- Purpose: soft brush segments that sweep dirt from a pool's floor and walls toward a suction slot.
- Mounting: five in a row fill an octagonal core, 50 mm across flats and 133 mm long. The robot has two such cores, so ten brushes. The core must turn them without slip; end flanges keep them on.
- Position: the core's axis runs 47.6 mm above the floor.
- Room: the bay's walls are at least 50.5 mm from the axis, above and behind.
- Speed: 115 rpm.
- Pressure on the floor: about 11 N holds the whole robot down, and all the brushes together may take no more than 3 N of it.
- Surroundings: chlorinated or salted water, sand, tile joints.
- Yearly need: 200,000.

To touch the floor at all the brush must reach past 47.6 mm, and to clear the bay it must stay under 50.5. I set the fin tips at 49.3 mm: they bend by 1.7 mm on the floor and pass the bay with 1.2 mm to spare.

They must bend easily, so the material is TPE and the fins are long and thin: 20 mm high, 0.8 mm at the tip and 1.4 mm at the root at their thin end. I expect about 2 N from all the brushes, still to be tested.

The ring is injection moulded along its axis. Draft thickens each fin by 0.5 mm over its 25 mm length, which stays soft.

The octagonal bore narrows to 50.1 mm across flats, so it slides onto the core and is driven by its flats, with no key or glue. Nineteen straight fins stand round 320°; the other 40° is left plain.

CAD program (CadQuery, mm):

```python
"""Brush ring."""

import math
import cadquery as cq

DRAFT = 0.6
ROLLER_R, FINS, FIN_T, FIN_ROOT, FIN_L, RINGS, RING_D = 49.3, 19, 0.8, 1.4, 25, 5, 58.5
SLEEVE_SEAM = 40
CORE_AF = 50
CORE_L = 133
RING_L = CORE_L / RINGS


def sin(degrees):
    return math.sin(math.radians(degrees))


def cos(degrees):
    return math.cos(math.radians(degrees))


def tan(degrees):
    return math.tan(math.radians(degrees))


def polar(r, degrees):
    return r * cos(degrees), r * sin(degrees)


def fin_outline(root, half, tip):
    return [(RING_D / 2 - 1.5, -root), (tip, -half), (tip, half), (RING_D / 2 - 1.5, root)]


def octagon(flats):
    return [polar(flats / 2 / cos(22.5), 22.5 + 45 * k) for k in range(8)]


less = FIN_L * tan(DRAFT)
ring = cq.Workplane("XY").circle(RING_D / 2).extrude(RING_L - 0.05, taper=DRAFT)

fin = (
    cq.Workplane("XY")
    .polyline(fin_outline(FIN_ROOT / 2 + less, FIN_T / 2 + less, ROLLER_R))
    .close()
    .workplane(offset=FIN_L)
    .polyline(fin_outline(FIN_ROOT / 2, FIN_T / 2, ROLLER_R - less))
    .close()
    .loft(ruled=True)
)
for k in range(FINS):
    ring = ring.union(fin.rotate((0, 0, 0), (0, 0, 1), (360 - SLEEVE_SEAM) * (k / (FINS - 1) - 0.5)))

core = (
    cq.Workplane("XY")
    .polyline(octagon(CORE_AF + 0.1 + 2 * RING_L * tan(DRAFT)))
    .close()
    .extrude(RING_L, taper=DRAFT)
)
result = ring.cut(core)
```
